Driving rain and dust must stay out of an outdoor battery cabinet (IP54) where its left door closes over the frame, and this strip seals the door's top edge or its bottom edge. It sits on the flat inner face of the door and presses on a steel lip, 18 mm wide, that folds forward from the frame; with the door shut, 8 mm remain between the two faces. Measured from the lip's outer corner on the hinge side, the door's flat face ends at 566 mm, where the bend of its meeting edge begins. An upright seal, 18 mm wide, butts against the strip's long side at the hinge end. At the meeting end, a foam end seal presses 2 mm into the same long side over the strip's last 15 mm, and carries the seal on past the door's edge. The strip must spring back after long closure, between -10 and 35 °C, and 600 are needed a year.

Sheet-metal doors never close to an exact gap, so the seal needs travel to spare. The strip is 12 mm high and is squeezed to 8 mm, by a third, which leaves it in contact if the door stands a little proud.

Closed-cell EPDM foam suits this: it springs back in frost, stands weather and soaks up hardly any water. The section is the same along the whole length, so the strip is cut from an extruded profile. A year's need is only 600 x 0.566 m = 340 m.

At 18 mm the profile is as wide as the lip, and its base gives the same width for glue on the door. The two upper corners are rounded to 4 mm. The length of 566 mm runs from the lip's outer corner to the start of the door's bend. The strip therefore lies flat throughout, and closes the corner across the upright seal's end.

The part in FreeCAD (millimetres):

```python
"""Left gasket.

The origin is the middle of the face that is glued to the door. x runs along the strip,
from the lip's outer corner at -length / 2 to the door's bend, and z points to the lip.
"""

import FreeCAD as App
import Part
from FreeCAD import Vector

SHEET = 2
OPENING_X = 704
LIP_W = 18
MEETING_X = -150
DOOR_GAP = 4
GASKET_H = 12  # squeezed by a third


def gasket_span(side):
    """From the bend of the door's meeting edge to the outside of the frame's lip.

    Both are measured from the cabinet's middle; side is -1 for the left door.
    """
    return MEETING_X + side * (DOOR_GAP / 2 + 2 * SHEET), side * (OPENING_X + LIP_W)


length = gasket_span(-1)[0] - gasket_span(-1)[1]

gasket = Part.makeBox(length, LIP_W, GASKET_H, Vector(-length / 2, -LIP_W / 2, 0))

# The two long edges at the top
top_edges = [
    e for e in gasket.Edges
    if abs(e.CenterOfMass.z - GASKET_H) < 0.01 and abs(e.CenterOfMass.x) < 0.01
]

result = gasket.makeFillet(4, top_edges)
Part.show(result)
```
